We need the upper body shell of a wheeled pool cleaner, 20,000 a year, to shut in its hoses and turbine and take knocks from pool walls. Taking x rearward from midway between the axles and z from the floor, it meets the lower shell at z 87.5, rests on four frame posts at z 158 (x −120 and 135, y ±22) and is clamped there by 3.5 mm screws that run on into a hood above. It steadies a 20 mm mast at x 97 that is joined by a lug (3 mm thick, 5.5 mm with its ribs, from y −5.5 to 0) to a 66 mm tube at x 30, clears 175 mm tyres at x ±110 whose inner faces are at y ±89, and leaves open an 82 × 33 mm nose grille at z 122 and a jet at x 158, z 126 that is aimed by hand 20° each way. Axles of 12.7 mm with 16.7 mm collars, and a thinner shaft, cross the seam at x ±110 and −42.4. A 12.7 mm hose to the turbine arches up to z 172 near x −31, y 45; expect sun and chlorine.

Knocks call for a tough shell, so I use polycarbonate, injection moulded with a 2 mm wall; its ageing in sun and chlorine is to be tested. The flanks lean inward for release, and only the nose opening needs a slide.

Four sunk cups reach down to the posts at z 158. The hood's bosses stand in them, so one screw from below at each post clamps frame, cover and hood together.

The top is open round the suction tube and the crest of the turbine's hose, where the hood covers it. Behind that, the mast passes through a keyhole with 0.6 mm of play all round, close enough to steady it. The keyhole's slot lets the lug between mast and tube by.

Arches of 92 mm radius follow the tyres on each flank. The rear opening is 54 mm wide at its foot and 48 mm where its rounded top begins, so fingers can reach the jet. Notches at the seam let the cover lift off over the axles.

The model, in build123d:

```python
"""Cover."""

import functools
import math
from build123d import *

TYRE_D = 175
WHEELBASE = 220
AXLE_Z = TYRE_D / 2
AXLE_X = WHEELBASE / 2
MODULE = 0.8
PINION_TEETH = 13
RING_TEETH = 182
SHAFT_X = -AXLE_X + MODULE * (RING_TEETH - PINION_TEETH) / 2
POST_Z, POSTS = 158, [(x, y) for x in (-120, 135) for y in (-22, 22)]
CLEAR = 4
SEAM_Z, BODY_Y, SHELL_WALL, SIDE_LEAN, SHOULDER_R = AXLE_Z, 84, 2, 2, 4
FENDER_R, FENDER_Y, FENDER_LEAN, FENDER_DROP = 92, 84.4, 1, 2.5
COVER_PROFILES = {
    0: [(-173, SEAM_Z), (-171, 110), (-164, 132), (-150, 151), (-129, 164), (-104, 170), (-78, 171), (-45, 169), (-8, 168), (25, 175), (58, 186),
        (88, 190), (120, 180), (149, 161), (171, 132), (182, SEAM_Z)],
    45: [(-179, SEAM_Z), (-176, 110), (-168, 133), (-153, 152), (-131, 165), (-105, 171), (-78, 172), (-45, 170), (-8, 168), (25, 175), (58, 186),
        (88, 190), (120, 180), (150, 162), (173, 133), (184, SEAM_Z)],
    87: [(-189, SEAM_Z), (-185, 110), (-175, 134), (-160, 154), (-139, 169), (-112, 177), (-80, 178), (-45, 173), (-8, 169), (25, 177), (58, 188),
        (88, 191), (120, 182), (151, 166), (175, 136), (188, SEAM_Z)],
}
BELLY_PROFILES = {  # the lower shell's profiles, which the cover doesn't use
    0: [(-173, SEAM_Z), (-169, 71), (-159, 55), (-144, 43), (-124, 35), (-100, 31), (-65, 30), (-20, 30), (30, 25), (75, 16), (112, 17),
        (143, 25), (166, 43), (178, 65), (182, SEAM_Z)],
    45: [(-179, SEAM_Z), (-175, 69), (-166, 52), (-151, 37), (-131, 28), (-105, 23), (-67, 22), (-20, 22), (30, 20), (75, 15), (112, 16),
        (144, 24), (168, 42), (180, 65), (184, SEAM_Z)],
    87: [(-189, SEAM_Z), (-186, 66), (-178, 45), (-163, 26), (-142, 14), (-112, 9), (-70, 13), (-20, 15), (30, 15), (75, 15), (113, 14),
        (147, 21), (172, 40), (184, 64), (188, SEAM_Z)],
}
NOTCH_D = 19
COVER_OPENING = [(-72, 52), (0, 58), (76, 58)]  # x and half width under the hood
MAST_PLAY, LUG_SLOT = 0.6, (-7, 1.5)  # the keyhole in which the cover steadies the mast
WINDOW_Z, WINDOW_W, WINDOW_H, WINDOW_R = 122, 82, 33, 13
TUBE_X = 30
MAST_X = 97
MAST_D = 20
THRUST_Z = 126


def lean(height, degrees=1.0):
    """How far a drafted wall leans over that height."""
    return height * math.tan(math.radians(degrees))


def turned(*profile, at=Plane.XY):
    """The solid that a profile of (radius, height) points sweeps about the z axis of a plane."""
    with BuildPart() as solid:
        with BuildSketch(Plane.XZ):
            Polygon(*profile, align=None)
        revolve(axis=Axis.Z)
    return solid.part.moved(at.location)


def post(d, z0, z1, at=Plane.XY, draft=1.0):
    """A round boss or core pin, d across at z1 and thicker toward its root at z0."""
    return turned((0, z0), (d / 2 + lean(abs(z1 - z0), draft), z0), (d / 2, z1), (0, z1), at=at)


def upright(x, y, z=0):
    return Plane((x, y, z))


def side_profile(side, inset):
    """The body above (side 1) or below (side -1) the seam, before its flanks are cut. It runs on past the seam."""
    profiles = COVER_PROFILES if side > 0 else BELLY_PROFILES
    steps = [0.0]
    for a, b in zip(profiles[0], profiles[0][1:]):
        steps.append(steps[-1] + math.dist(a, b))
    sections = []
    for y in sorted({s * y for y in profiles for s in (-1, 1)}):
        corners = [Vector(x, y, z) for x, z in profiles[abs(y)]]
        line = Edge.make_spline(corners, parameters=steps)
        ways = [line.tangent_at(p) for p in corners]
        points = [p + Vector(t.Z, 0, -t.X) * (side * inset) for p, t in zip(corners, ways)]
        points = [points[0] - ways[0] * 8, *points, points[-1] + ways[-1] * 8]
        curve = Edge.make_spline(points, parameters=[-8, *steps, steps[-1] + 8])
        sections.append(Wire([curve, Edge.make_line(points[-1], points[0])]))
    return Solid.make_loft(sections)


def flanks(side, half_width, degrees):
    """The room between two flanks that lean in from the seam."""
    with BuildPart() as room:
        with BuildSketch(Plane.YZ):
            Polygon(*[(s * (half_width - lean(h, degrees)), SEAM_Z + side * h) for s, h in ((-1, -4), (1, -4), (1, 120), (-1, 120))], align=None)
        extrude(amount=250, both=True)
    return room.part


@functools.cache
def skin(side, inset=0.0):
    """The body above or below the seam, inset from its outside."""
    with BuildPart() as body:
        add(side_profile(side, inset))
        add(flanks(side, BODY_Y - inset, SIDE_LEAN), mode=Mode.INTERSECT)
        fillet(body.edges().sort_by(SortBy.LENGTH)[-2:], SHOULDER_R - inset)
    return body.part


@functools.cache
def cover_body(inset=0.0):
    """The cover's skin, with an arch raised on its flank behind each wheel."""
    with BuildPart() as body:
        for side in (-1, 1):
            with BuildSketch(Plane.XZ.offset(side * (BODY_Y - 4))):
                with Locations((-AXLE_X, AXLE_Z), (AXLE_X, AXLE_Z)):
                    Circle(FENDER_R - inset)
            extrude(amount=6, both=True)
        add(flanks(1, FENDER_Y - inset, FENDER_LEAN), mode=Mode.INTERSECT)
        add(side_profile(1, FENDER_DROP + inset), mode=Mode.INTERSECT)
        add(skin(1, inset))
    return body.part


def seam_notches(side):
    """Openings at the seam for the four axles and the drive shaft."""
    r = NOTCH_D / 2
    with BuildPart() as notches:
        with BuildSketch(Plane.XZ):
            for x in (-AXLE_X, SHAFT_X, AXLE_X):
                with Locations((x, SEAM_Z - side * 0.4)):
                    Circle(r + 0.4)
        extrude(amount=150, both=True)
    return notches.part


def window(grow=0.0):
    """The nose window, narrowing rearward."""
    with BuildPart() as prism:
        with BuildSketch(Plane.YZ.offset(-190)):
            with Locations((0, WINDOW_Z)):
                RectangleRounded(WINDOW_W + 2 * grow, WINDOW_H + 2 * grow, WINDOW_R + grow)
        extrude(amount=36, taper=1)
    return prism.part


def jet_arch():
    """The opening through which the thrust jet is reached."""
    with BuildPart() as arch:
        with BuildSketch(Plane.YZ.offset(150)) as outline:
            Polygon((-27, SEAM_Z - 4), (27, SEAM_Z - 4), (23, THRUST_Z + 18), (-23, THRUST_Z + 18), align=None)
            fillet(outline.vertices().group_by(Axis.Y)[-1], 14)
        extrude(amount=100)
    return arch.part


def cover_cups(grow=0.0):
    """The rooms of the four sunk seats that the hood's bosses stand in."""
    return [post(10 + 2 * grow, 200, POST_Z + SHELL_WALL - grow, upright(x, y)) for x, y in POSTS]


with BuildPart() as cover:
    add(cover_body())
    add(cover_body(SHELL_WALL).cut(*cover_cups(SHELL_WALL)), mode=Mode.SUBTRACT)
    split(bisect_by=Plane.XY.offset(SEAM_Z), keep=Keep.TOP)
    add(cover_cups(), mode=Mode.SUBTRACT)
    with BuildSketch(Plane.XY.offset(POST_Z - 5)) as top:
        Polygon(*[(x, -y) for x, y in COVER_OPENING], *COVER_OPENING[::-1], align=None)
        fillet(top.vertices(), 20)
        with Locations((MAST_X, 0)):
            Circle(MAST_D / 2 + MAST_PLAY)
        with Locations((MAST_X, LUG_SLOT[0])):
            Rectangle(MAST_X - TUBE_X, LUG_SLOT[1] - LUG_SLOT[0], align=(Align.MAX, Align.MIN))
        with Locations(*POSTS):
            Circle(CLEAR / 2)
    extrude(amount=50, mode=Mode.SUBTRACT)
    add([window(0.6), jet_arch(), seam_notches(1)], mode=Mode.SUBTRACT)

result = cover.part
```
